The upright at the robot's tail hangs the tool lift's actuator and carries the radios and beacon on top. Heights are from its foot; depths go back from its front face.

The actuator hangs on an M10 cross bolt, 220 mm up. Its eye is 20 mm wide, with a 20 mm long spacer space wanted on each side. Its gear case is 44 mm wide and reaches 22 mm ahead of the bolt and 60 mm behind it. The motor hangs below the rear of the case. Cables climb beside the actuator. Two 3 mm steel ribs tie the upright to the lift frame, 4 and 65 mm up. The head with the radios sits on it at 280 mm, and a router bracket goes on its front.

The actuator pulls or pushes with 1,500 N at most, along the upright. Everything must go in from behind. Rain, mud, 50 a year.

An actuator that goes in from behind asks for a channel, open to the rear. I laser-cut it from 3 mm S235 and bend it to 66 mm wide and 45 mm deep. Inside it is 60 mm wide: the 20 mm eye with 20 mm on each side, and corners where cables run beside the 44 mm case.

The cross bolt lies 26 mm behind the front face, which leaves 1 mm between the case and the web. The case's rear and the motor stand out through the open side, so the walls needn't be deeper.

Strength is no issue. 1,500 N on 450 mm² is 3 MPa, and its 12 mm offset from the section's centre adds about 6. In the bolt holes it is 750 / (10 x 3) = 25 MPa.

The two 10.3 mm holes are drilled after bending, through both walls at once. Cut in the flat, they would shift with the bends, and the bolt would stand askew. Ribs, head and bracket are welded on.

CAD program (CadQuery, mm):

```python
"""Mast."""

import cadquery as cq

MEDIUM = 3
MAST_Y, MAST_HALF, MAST_DEEP, MAST_Z = 610, 33, 45, (462, 742)
PIN_Y = 636
PIN_Z = 682


def channel(t, half, deep, span):
    """An upright channel that opens to the rear, the front of its web on y = 0."""
    height = span[1] - span[0]
    inside = (
        cq.Workplane("XY", origin=(0, t, 0))
        .box(2 * (half - t), deep, height, centered=(True, False, False))
        .edges("|Z and <Y")
        .fillet(t)
    )
    return (
        cq.Workplane("XY")
        .box(2 * half, deep, height, centered=(True, False, False))
        .edges("|Z and <Y")
        .fillet(2 * t)
        .cut(inside)
    )


pin_hole = (
    cq.Workplane("YZ")
    .moveTo(PIN_Y - MAST_Y, PIN_Z - MAST_Z[0])
    .circle(10.3 / 2)
    .extrude(MAST_HALF, both=True)
)

mast = channel(MEDIUM, MAST_HALF, MAST_DEEP, MAST_Z).cut(pin_hole)

result = mast
```
